At the nose of a toy quadcopter a ring has to surround the camera's lens, hold the camera in line, and keep a finger's push of 20 N away from it. Taking z along the lens axis, forward from the ring's back face, the camera's barrel is 7 mm across and ends at z 3, with a lens 5.8 mm across that bulges 0.6 mm further; the barrel is glued in. Two body halves close round the ring with a bore of 10.35 mm and a groove 11.5 mm across from z -0.15 to 1.15, whose rear wall has an opening of 7.8 mm. It should look clear; 100,000 a year.

Clear polycarbonate, injection moulded in a polished tool, gives the look and the toughness. The push leaves through a flange 11.2 mm across and 1 mm thick, trapped in the body's groove: it bears on about 50 mm² behind, so 20 N is 0.4 MPa, and it overlaps the 10.35 mm bore by 0.4 mm in front, so the ring can't be pulled out.

The ring's body is 10.2 mm across. A bore of 7.06 mm takes the barrel, with just enough room for glue, up to a lip at z 3. The hole in the lip is 6 mm, clear of the 5.8 mm lens. The front stands at z 4.2, which is 0.6 mm ahead of the lens's bulge, so a flat surface touches the ring first.

A flat on the flange, 5.15 mm from the axis, carries the gate. Its stub stays clear of the groove and is hidden.

CAD program (build123d, mm):

```python
"""Lens bezel. Along z, from the flange's back to the front."""

from build123d import *

BEZEL_D, BEZEL_Y, BEZEL_L, BEZEL_HOLE = 10.2, -36.7, 4.2, 6
FLANGE_D = 11.2
FLANGE_T = 1
GATE_FLAT_X = 5.15  # a flat on the flange keeps the gate's stub clear of the groove
BARREL_D, BARREL_Y = 7, -35.5
BEZEL_SEAT_Z = BEZEL_Y + BEZEL_L - BARREL_Y

r, hole, seat = BEZEL_D / 2, BEZEL_HOLE / 2, BARREL_D / 2 + 0.03
with BuildPart() as bezel:
    with BuildSketch(Plane.XZ):
        Polygon((seat + 0.3, 0), (FLANGE_D / 2, 0), (FLANGE_D / 2, FLANGE_T), (r, FLANGE_T), (r - 0.04, BEZEL_L - 0.3), (r - 0.3, BEZEL_L), (r - 0.9, BEZEL_L), (r - 1, BEZEL_L - 0.25),
                (hole + 0.5, BEZEL_L - 0.15), (hole, BEZEL_L - 0.6), (hole, BEZEL_SEAT_Z), (seat, BEZEL_SEAT_Z), (seat, 0.3), align=None)
    revolve(axis=Axis.Z)
    with Locations((GATE_FLAT_X, 0, 0)):
        Box(1, FLANGE_D, FLANGE_T, align=(Align.MIN, Align.CENTER, Align.MIN), mode=Mode.SUBTRACT)

result = bezel.part
```
